A robot's last joint is hollow, so that a torch cable can pass through it, and its gear room is full of oil. We need the sleeve that parts the two at the rear, 300 a year.

It sits in the joint's output gear and turns with it, at up to 92 rpm. Datum is a shoulder in that gear, where its 56 mm bore narrows to 50 mm; distances run to the rear. The gear ends at 7.4 mm. A fixed lip seal for a 56 mm shaft, 4 mm wide, lies from 8.5 to 12.5 mm. The housing behind it has a 57 mm hole and ends at 17 mm. The cable rubs inside now and then and must find no step, nor reach the fixed housing's edge. Only the seal's drag loads the sleeve.

One plain tube does all three jobs. Its 50 mm bore continues the gear's own bore without a step, and its outside is the seal's track.

It is 23 mm long. The first 7.4 mm sit in the gear, pressed with 0.06 mm of interference; that grip needs no screws and closes the joint to oil. The seal runs on the middle. The last 6 mm stand out behind the housing, so the cable touches only the sleeve.

That leaves a 3 mm wall, thick enough to press in without buckling. In the 57 mm hole it turns with nearly 0.5 mm of clearance.

I turn it from C45 tube and grind the outside, because turning marks would wear the lip and pump oil past it. Nickel keeps the track from rusting where it meets the air.

When the gear goes in, the sleeve's rear end has to slide through the seal, whose lip needs a slope of 15 to 30 degrees. A 0.5 mm chamfer at 45 degrees, like that on the other edges, can nick or fold the lip. So that end has a smooth outside taper, 1.5 mm deep at 20 degrees, which narrows it to 53 mm, and it enters the lip freely. This is about 4 mm long, so it stays within the 6 mm behind the housing. It leaves 1 mm of flat end to press on.

CAD program (CadQuery, mm):

```python
"""Bore liner. z runs forward along the joint's axis: the gear's shoulder is at z = 43, the sleeve's rear end at z = 20."""

from math import radians, tan
import cadquery as cq

EDGE = 0.5  # lead-in chamfer of seats and spigots
WRIST_BORE = 50

LINER_D, LINER_FROM, LINER_TO, LINER_TIGHT = 56, 20, 43, 0.06
LINER_R = (LINER_D + LINER_TIGHT) / 2
LEAD_DEEP, LEAD_ANGLE = 1.5, 20  # the rear end's taper, which opens the seal's lip when the gear goes in
LINER = [
    (LINER_R - LEAD_DEEP, LINER_FROM),
    (LINER_R, LINER_FROM + LEAD_DEEP / tan(radians(LEAD_ANGLE))),
    (LINER_R, LINER_TO - EDGE),
    (LINER_R - EDGE, LINER_TO),
    (WRIST_BORE / 2 + EDGE, LINER_TO),
    (WRIST_BORE / 2, LINER_TO - EDGE),
    (WRIST_BORE / 2, LINER_FROM + EDGE),
    (WRIST_BORE / 2 + EDGE, LINER_FROM),
]  # the rear seal runs on it

liner = cq.Workplane("XZ").polyline(LINER).close().revolve(360, (0, 0), (0, 1))

result = liner
```
